- Hinge and return spring of one leg of a walking machine, and the place where its bending is measured.
- Datum: the outer edge of the body's seat. The leg's seat begins 31 mm further out. Both seats are 7 mm long and 13 mm high.
- In the middle of each seat, two 2.98 mm clamp spigots stand 6.5 mm apart across the strip.
- The leg's position bends the part by 16° at rest and 26° at full stroke.
- A memory wire bends it, on an arm of 23 mm at rest and 27 mm at full stroke. Cold, the wire needs about 2 N to stretch; hot, it pulls 5.6 N.
- At least 0.5 N must remain at the foot, 76.5 mm from the hinge's middle.
- Strain gauges 6 mm wide and solder pads 7 mm wide are bonded to both faces.
- Twelve a year, left and right legs together.

Thickness decides everything here, since stiffness grows with its cube. A strip of 13 × 0.3 mm gives 179 N mm/rad. At rest, 16° pulls the cold wire with 2.2 N. At full stroke, 26° takes 81 of the hot wire's 151 N mm and leaves 0.9 N at the foot.

At 0.2 mm the cold wire would get only 0.6 N and stay short. At 0.4 mm the leaf would need 193 N mm, more than the wire has.

The stress at full stroke is about 460 MPa at the inner seat, where the wire's arm is longest. Hard 301 strip bears that.

I have it laser-cut and leave it flat: the 16° come from the seats and the wire, so no forming tool is needed. Both ends are alike, so one leaf fits left and right legs. The four 3 mm holes are reamed, because they locate the leg, and they lie under the clamps, away from the bending length.

The part in build123d (millimetres):

```python
"""Leaf. Flat spring strip that fits either way round, drawn as the cold wire bends it toward +x; the origin is the middle of its inner lap."""

import math
from build123d import *

HEIGHT = 13  # beams, leaves and leg bars
PLATE = 3  # beams, wings and leg bars
SWEEP = 4  # degrees by which a leg stands rearward on its cold wire
LEAF_T = 0.3
LEAF_FREE = 31
LAP = 7  # clamped length at each end
SEAT_ANGLE = 6  # both seats slant, so that the flat leaf is bent far enough to stretch its cold wire
LEAF_BEND = SWEEP + 2 * SEAT_ANGLE
LEAF_R = LEAF_FREE / math.radians(LEAF_BEND)  # its middle plane, on the cold wire
SCREW_GAP = 6.5
SPIGOT_HOLE = 3
LEAF_END = Pos(LEAF_R, LAP / 2, 0) * Rot(0, 0, -LEAF_BEND) * Pos(-LEAF_R, LAP / 2, 0)
SCREW_ZS = (-SCREW_GAP / 2, SCREW_GAP / 2)
REARWARD = Rot(0, 90, 0)

ends = (Pos(), LEAF_END)
with BuildPart() as leaf:
    with Locations(*ends):
        Box(LEAF_T, LAP, HEIGHT)
    with BuildSketch(Plane.XZ.offset(-LAP / 2)):
        Rectangle(LEAF_T, HEIGHT)
    revolve(axis=Axis((LEAF_R, LAP / 2, 0), (0, 0, -1)), revolution_arc=LEAF_BEND)
    with Locations(*[end * Pos(0, 0, z) * REARWARD for end in ends for z in SCREW_ZS]):
        Cylinder(SPIGOT_HOLE / 2, PLATE, mode=Mode.SUBTRACT)

result = leaf.part
```
